Between a prosthetic knee and the socket above it, the fitter needs a short piece that can tilt on the knee and be turned in a clamp. That's yours, 1,500 a year, and every gram counts because it swings with the leg.

Heights are from the root of the knee's pyramid. Below, the piece sits on a dome of 20 mm radius centred at −17.6 mm and tilts 7 degrees each way. Four M8 set screws at 90 degrees hold the 10 mm high pyramid: tips at 5.5 mm height and 7.1 mm off the axis, sloping down outward by 14 degrees. Above, a slit clamp for 30 mm tube grips from 38 to 58 mm, and its inner stop is at 58 mm.

The worst load is 198 N m of bending. Sweat and rain are daily business, and the piece stays visible.

Low mass, sweat and a bare surface speak for titanium. It is turned from bar in one piece, so there is no joint between receiver and tube.

The tube is 29.96 mm outside and 25 mm inside. 198 N m on its 1,360 mm³ gives 146 MPa, about half the yield of grade 2, and the 0.04 mm of play lets the clamp slide on. It ends at 58 mm with a chamfered edge.

The lower end is 36 mm across, to give the M8 threads about 5.5 mm of wall; the rim that remains under the holes is 1.9 mm at its thinnest, by the outer chamfer, and 2.0 mm at the bore. The ball seat is cut to the dome's radius, from the 25 mm bore out to 29 mm diameter. A cone between 9 and 12 mm height takes up most of the step from the thick end to the tube, so the section doesn't change all at once. The same bore runs right through and keeps the turning simple.

The model, in build123d:

```python
"""Tube adapter."""

from math import radians, sqrt, tan
from build123d import *

LEAD = 0.5
QUARTERS = (0, 90, 180, 270)
M8 = (8, 1.25)
PYRAMID_NECK = 11.5
PYRAMID_TAPER = 14
PYRAMID_R = 9.5
DOME_R = 20
SEAT_EDGE = 14.5
RECEIVER_BORE = 25
DOME_DEPTH = sqrt(DOME_R ** 2 - PYRAMID_R ** 2)
SET_SCREW, SET_SCREW_Z = M8, 5.5
THIGH_TUBE_D, ADAPTER_D, TUBE_ADAPTER_STEP, TUBE_ADAPTER_TOP, TUBE_ADAPTER_SEAM = 30, 36, 11, 58, (0.8, 0.3)
CLAMP_PLAY = 0.04


def turned(*points, mode=Mode.ADD):
    """Revolves an outline of (radius, z) about z. A third number is the radius of an arc that leads to that point."""
    with BuildSketch(Plane.XZ) as outline:
        with BuildLine():
            for a, b in zip(points, points[1:] + points[:1]):
                RadiusArc(a[:2], b[:2], b[2]) if len(b) > 2 else Line(a[:2], b)
        make_face()
    revolve(outline.sketch, Axis.Z, mode=mode)


def stud(at, along, d, length, draft=0.0):
    """A round solid from a point; with draft it narrows toward its far end."""
    place = Plane(at, z_dir=along)
    return Solid.make_cone(d / 2, d / 2 - length * tan(radians(draft)), length, place) if draft else Solid.make_cylinder(d / 2, length, place)


def drilled(at, along, d, depth, point=0):
    """A hole, full size to its depth; it ends flat, or in a drill's point of this angle."""
    add(stud(at, along, d, depth), mode=Mode.SUBTRACT)
    if point:
        end = Vector(at) + Vector(along).normalized() * depth
        add(Solid.make_cone(d / 2, 0, d / 2 / tan(radians(point / 2)), Plane(end, z_dir=along)), mode=Mode.SUBTRACT)


def groove(r, root, z, width):
    """The points of a groove centred on z, in an outline that runs upward."""
    return (r, z - width / 2), (root, z - width / 2), (root, z + width / 2), (r, z + width / 2)


def dome_z(r):
    return sqrt(DOME_R ** 2 - r ** 2) - DOME_DEPTH


def seat_outline(outer_d, edge=SEAT_EDGE):
    """The lower end of a pyramid receiver, from its bore over the ball seat to its outside."""
    return (RECEIVER_BORE / 2, dome_z(RECEIVER_BORE / 2)), (edge, dome_z(edge), DOME_R), (outer_d / 2 - LEAD, dome_z(edge)), (outer_d / 2, dome_z(edge) + LEAD)


def pyramid_screw(turn):
    """Where a set screw's tip meets the pyramid; z points out along the screw."""
    taper = radians(PYRAMID_TAPER)
    return Rot(0, 0, turn) * Pos(PYRAMID_NECK / 2 + SET_SCREW_Z * tan(taper), 0, SET_SCREW_Z) * Rot(0, 90 + PYRAMID_TAPER, 0)


def receiver_holes():
    for turn in QUARTERS:
        tip = Plane(pyramid_screw(turn))
        drilled(tip.origin, tip.z_dir, SET_SCREW[0], DOME_R)


r, tube, top, step, (seam, deep) = ADAPTER_D / 2, (THIGH_TUBE_D - CLAMP_PLAY) / 2, TUBE_ADAPTER_TOP, TUBE_ADAPTER_STEP, TUBE_ADAPTER_SEAM
with BuildPart() as adapter:
    turned(*seat_outline(ADAPTER_D), (r, step - 2), (tube + 1, step + 1), (tube + deep, step + 1), *groove(tube + deep, tube, step + 2, seam), (tube + deep, step + 3), (tube, step + 4),
           (tube, top - 0.8), (tube - 0.8, top), (RECEIVER_BORE / 2, top))
    receiver_holes()

result = adapter.part
```
